A sheet steel hood slides over a warm aluminium vacuum chamber from behind. Its 1.5 mm back must be held at a fixed distance from the chamber's rear wall at four places, so that it neither bows in when the screws are tightened nor rattles.

The chamber's rear wall and the inner face of the hood's back are 15.5 mm apart. At each place an M5 x 25 screw goes through the hood's back into the chamber, where 12 mm of thread is available. The chamber wall stays below 80 °C and stands in room air.

The hood is taken off for service, and nobody should have to hold loose pieces behind it while refitting it. It is painted as one unit. That makes 120 of these a year.

Each screw needs a stiff distance piece around it. I use a plain sleeve, 15.5 mm long, 12 mm outside and 5.5 mm inside. It is faced and drilled from bright bar, which needs no tooling.

S235 lets it be welded to the inside of the hood's back and coated with the hood, so it can't be lost when the hood comes off. The M5 x 25 screw passes 1.5 mm of sheet and 15.5 mm of sleeve, and has 8 mm left in the chamber's thread.

The price is a path for heat. With an end area of 89 mm², each sleeve passes about 50 x 0.000089/0.0155 = 0.3 W per degree, so the hood will be warm round its screws. A plastic sleeve would pass less, but it couldn't be welded on.

CAD program (build123d, mm):

```python
"""Hood spacer."""

from build123d import *

SKIN = 1.5
HOOD_Y = 202
ROOM_L = 170
ROOM_BACK = 15
PX = (1, 0, 0)
PY = (0, 1, 0)
PZ = (0, 0, 1)
ADD = Mode.ADD
CUT = Mode.SUBTRACT
CLEAR = {3: 3.4, 4: 4.5, 5: 5.5, 6: 6.6, 8: 9}


def at(point, z_way=PZ, x_way=None):
    """The place whose origin is point and whose z and x axes point these ways."""
    return Location(Plane(point, x_dir=x_way or (PY if abs(tuple(z_way)[0]) > 0.9 else PX), z_dir=z_way))


def boss(d, points, way, length, mode=ADD):
    with Locations(*[at(p, way) for p in points]):
        Cylinder(d / 2, length, align=(Align.CENTER, Align.CENTER, Align.MIN), mode=mode)


def disc(d, z0, z1, mode=ADD):
    boss(d, [(0, 0, z0)], PZ, z1 - z0, mode)


d = 12
bore = CLEAR[5]
length = HOOD_Y - SKIN - ROOM_L - ROOM_BACK

with BuildPart() as sleeve:
    disc(d, 0, length)
    if bore:
        disc(bore, 0, length, CUT)

result = sleeve.part
```
